- The barrel of a 22 kVA alternator. It holds the stator core and keeps it in line with the rotor, across an air gap of 1 mm.
- Datum: the joint face toward the engine. The far joint face, for the bearing bracket, is at 320 mm.
- Both neighbours centre by spigots, 299.9 mm in diameter and 6 mm long.
- The core is 300.08 mm in diameter and lies from 60 to 230 mm. It goes in from the engine end. Twelve air ducts, 5 mm deep, run along its back and must stay open.
- End rings, a foot, two saddles and a lifting lug are fixed round the outside, at 310 mm diameter.
- The winding's leads leave at the top, at 262 mm, through a grommet for a 40 mm hole.
- Torque on the core: 153 N m.
- 1,500 a year.

With an air gap of only 1 mm, core and both spigots must share one axis. A rolled tube is never that round, and welding on rings and foot pulls it further. So I roll 6 mm S235 plate, weld its seam, add the outer pieces, and only then bore the seats.

The tube starts at 298 mm inside and is bored to 300. That cut of 1 mm cleans up the errors and leaves a 5 mm wall. One seat runs 230 mm in from the engine end and takes spigot and core; the other is 8 mm deep, for the bracket's 6 mm spigot.

Between them the 298 mm bore remains. Its 1 mm step stops the core at the right depth and covers only 1 of the ducts' 5 mm.

The core is 0.08 mm oversize and is pressed in. If the frame did all the stretching, it would see 0.08 / 300 x 206,000 = 55 MPa, far below the steel's 235. The torque asks for 153 / 0.15 = 1.0 kN of grip at the core's rim.

The model, in FreeCAD:

```python
"""Stator frame.

x runs along the axis toward the engine, and z is up. The datum, the joint face toward the engine, is at x = -100,
so a place d mm from it is at x = -100 - d.
"""

import FreeCAD as App
import Part
from FreeCAD import Vector

RIGHT = Vector(1, 0, 0)
UP = Vector(0, 0, 1)
FRAME_X = (-420, -100)
FRAME_BORE = 300
FRAME_D = 310
FRAME_PLATE = 6
SPIGOT = 6
CORE_X = (-330, -160)
LEAD_X = -362
LEAD_HOLE = 40


def boss(at, way, d, length):
    """A cylinder from a point."""
    return Part.makeCylinder(d / 2, length, Vector(*at), way)


FRAME_SEATS = [(FRAME_X[0], FRAME_X[0] + SPIGOT + 2), (CORE_X[0], FRAME_X[1])]

frame_length = FRAME_X[1] - FRAME_X[0]
frame = boss((FRAME_X[0], 0, 0), RIGHT, FRAME_D, frame_length)
frame = frame.cut(boss((FRAME_X[0], 0, 0), RIGHT, FRAME_D - 2 * FRAME_PLATE, frame_length))
for start, end in FRAME_SEATS:
    frame = frame.cut(boss((start, 0, 0), RIGHT, FRAME_BORE, end - start))
frame = frame.cut(boss((LEAD_X, 0, 100), UP, LEAD_HOLE, 100))

result = frame.removeSplitter()
Part.show(result)
```
